This is the rear cover of a camera pod on a robot's wrist, which people also grip and press while teaching the robot. The origin is the middle of its open rim, with z toward its closed end. A front shell of 46 × 62 mm outline with 12 mm corners meets the rim over a foam strip. Inside, a metal deck of 41.5 × 57.5 mm reaches z = 3, with screw holes at x = 14, y = ±11 for 2.9 mm tapping screws that stand 8 mm out of it. A metal neck, 26 mm wide and 30 mm high, leaves through the side at negative x and carries 2 mm foam, to be squeezed by a third. The side at negative y must take an M12 push button with a Ø20 head, 9 mm deep behind it, that a finger finds without looking. Splash and jets; 500 pieces a year.

A rounded shell that hands will hold, made 500 times a year, suits injection moulding in tough PC-ABS with a 2 mm wall. I shape it so that a plain two-part mould releases it.

The sides draw in from 46 × 62 mm at the rim to a small crown 45 mm up, which gives draft all the way. The notch for the neck would normally need a slide. Instead the skin there has a shallow flat leaning 3.5°, on which the mould halves shut. The notch is about 28.7 mm wide and 31.3 mm high, which squeezes the foam from 2 to 1.3 mm.

Two bosses run from the crown down to the deck, with tapered holes for the screws. Holes 14 mm deep would do for the screws, but above them the bosses would be solid, 6 to 6.5 mm thick against a wall of 2 mm, and would leave sink marks in the crown and voids inside. So the holes run on to the inside of the skin, some 36 mm deep, tapering from 2.4 to 2 mm, and end at its slant. The bosses' own walls are then 1.7 to 2.2 mm thick. Where they run into the sloping side, some 3.5 mm remain, which may still show faintly. The pins that form these holes are slender, some 16 times as long as thick, so they are hardened, keyed against turning and easy to change. The melt can push their tips a little aside, but near their roots, where the screws go, by less than a tenth of that.

The button sits at z = 16 on a slightly raised teardrop, with a small dimple near its tip, so a finger can feel the way to it. Button hole and dimple are drilled afterward in a jig, which saves side cores. The teardrop's skin curves, and on it the Ø20 head would stand about 0.4 mm off at its top and bottom, where jets can get past the seal. So the button sits in a spot face of Ø21, 0.5 mm deep and square to the hole, cut in the same jig; it leaves 2 mm of wall.

The part in build123d (millimetres):

```python
"""Pod hood."""

import functools
import math
from build123d import *

FOAM_LEFT = 2 / 3  # of a foam gasket's thickness, once it is squeezed
BUTTON_M = 12
POD_HOOD = ((0, 46, 62, 12), (18, 44.5, 60, 12), (32, 39, 54, 12), (41, 29, 43, 11), (45, 16, 28, 7))  # z, depth, width, corner
POD_WALL = 2
NECK_GASKET = 2
NECK_WIDTH, NECK_HEIGHT, NECK_X = 26, 30, -12
SHUT_OFF, SHUT_OFF_SINK, SHUT_OFF_FLARE = 3.5, 0.1, 30  # lean of the edges of the hood's notch, their depth in the skin at the seam, and their bevel
DECK_BACK = 3
HOOD_BOSSES = ((14, 11), (14, -11))
POD_BUTTON_X = -3
POD_BUTTON_Z = 16
POD_BUTTON_SEAT = 30.7
POD_BUTTON_LEAN = 4
POD_BUTTON_SPOT, POD_BUTTON_SPOT_DEPTH = 21, 0.5  # flat seat for the button's seal
POD_PAD = ((0, 28, 62.6, 5), (18, 23.5, 61.2, 3), (32, 15, 55.6, 3), (41, 6, 42.5, 2))  # the raised teardrop round the button
DIMPLE, DIMPLE_DEPTH, DIMPLE_Y, DIMPLE_Z, DIMPLE_LEAN = 3, 0.2, 28.2, 31, 20  # in the teardrop's tip; its depth is without the drill's point
UP = (Align.CENTER, Align.CENTER, Align.MIN)
DOWN = (Align.CENTER, Align.CENTER, Align.MAX)


def section(*corners):
    """A half section to revolve. Corners are (r, z) or (r, z, fillet); a list of (r, z) is a smooth curve."""
    with BuildSketch(mode=Mode.PRIVATE) as sketch:
        with BuildLine():
            ends = [(c[0], c[-1]) if isinstance(c, list) else (c[:2], c[:2]) for c in corners]
            for corner, (_, end), (start, _) in zip(corners, ends, ends[1:] + ends[:1]):
                if isinstance(corner, list):
                    Spline(corner)
                if math.dist(end, start) > 1e-6:
                    Line(end, start)
        make_face()
        for r, z, radius in (c for c in corners if isinstance(c, tuple) and len(c) == 3):
            fillet(sketch.vertices().sort_by_distance((r, z, 0))[0], radius)
    return Plane.XZ * sketch.sketch


@functools.cache
def stepped_hole(*steps):
    """What a hole takes away below its mouth: steps of (diameter, depth)."""
    tops = [0] + [depth for _, depth in steps]
    with BuildPart() as hole:
        revolve(section((0, 0), *[(d / 2, -z) for (d, depth), top in zip(steps, tops) for z in (top, depth)], (0, -tops[-1])), Axis.Z)
    return hole.part


POD_BUTTON = Pos(POD_BUTTON_X, -POD_BUTTON_SEAT, POD_BUTTON_Z) * Rot(90 - POD_BUTTON_LEAN, 0, 0)
POD_DIMPLE = Pos(POD_BUTTON_X, -DIMPLE_Y, DIMPLE_Z) * Rot(90 - DIMPLE_LEAN, 0, 0)


@functools.cache
def pod_body(rows, inset=0):
    """A loft through the pod's sections; with inset, the room inside it."""
    with BuildPart() as body:
        for z, depth, width, corner in rows:
            rise = max(z, 0) / POD_HOOD[-1][0]  # toward the crown the wall turns from upright to level
            side = inset * (1 - 0.6 * rise**4)
            with BuildSketch(Plane.XY.offset(z - inset * rise**3)):
                RectangleRounded(depth - 2 * side, width - 2 * side, corner - side)
        loft()
    return body.part


def neck_notch():
    """The hood's notch round the bracket's neck, with draft."""
    with BuildPart() as notch:
        with BuildSketch(Plane.YZ.offset(NECK_X)):
            half, top = NECK_WIDTH / 2 + FOAM_LEFT * NECK_GASKET, NECK_HEIGHT + FOAM_LEFT * NECK_GASKET
            Polygon((-half - 0.18, -1), (half + 0.18, -1), (half - 0.12, top), (0.12 - half, top), align=None)
        extrude(amount=-15)
    return notch.part


def hood_bosses():
    """Two screw bosses from the hood's crown down to the bracket's deck."""
    with BuildPart() as bosses:
        with Locations([(x, y, DECK_BACK) for x, y in HOOD_BOSSES]):
            Cone(2.9, 3.35, POD_HOOD[-1][0], align=UP)
            Cone(1.2, 1, 38, align=UP, mode=Mode.SUBTRACT)  # long enough that the skin's inside ends the hole, and no solid lump is left
    return bosses.part


def hood_body():
    with BuildPart() as body:
        add(Pos(POD_BUTTON_X, 0, 0) * pod_body(POD_PAD))
        split(bisect_by=Plane.XZ)
        add(pod_body(POD_HOOD))
        with BuildSketch(Plane(Pos(SHUT_OFF_SINK - POD_HOOD[0][1] / 2, 0, 0) * Rot(0, SHUT_OFF - 90, 0))):  # the mould's halves shut on this flat across the notch
            Rectangle(2 * NECK_HEIGHT, NECK_WIDTH + 2 * NECK_GASKET)
        extrude(amount=POD_WALL, taper=-SHUT_OFF_FLARE, mode=Mode.SUBTRACT)
    return body.part


with BuildPart() as hood:
    add(hood_body())
    with BuildPart(mode=Mode.SUBTRACT):
        add(pod_body(POD_HOOD, POD_WALL))
        add(hood_bosses(), mode=Mode.SUBTRACT)
    add(neck_notch(), mode=Mode.SUBTRACT)
    add(POD_BUTTON * Pos(0, 0, 1) * stepped_hole((POD_BUTTON_SPOT, 1 + POD_BUTTON_SPOT_DEPTH), (BUTTON_M, 9)), mode=Mode.SUBTRACT)
    with Locations(POD_DIMPLE * Pos(0, 0, -DIMPLE_DEPTH)):
        Cylinder(DIMPLE / 2, 1, align=UP, mode=Mode.SUBTRACT)
        Cone(0, DIMPLE / 2, 0.3 * DIMPLE, align=DOWN, mode=Mode.SUBTRACT)

result = hood.part
```
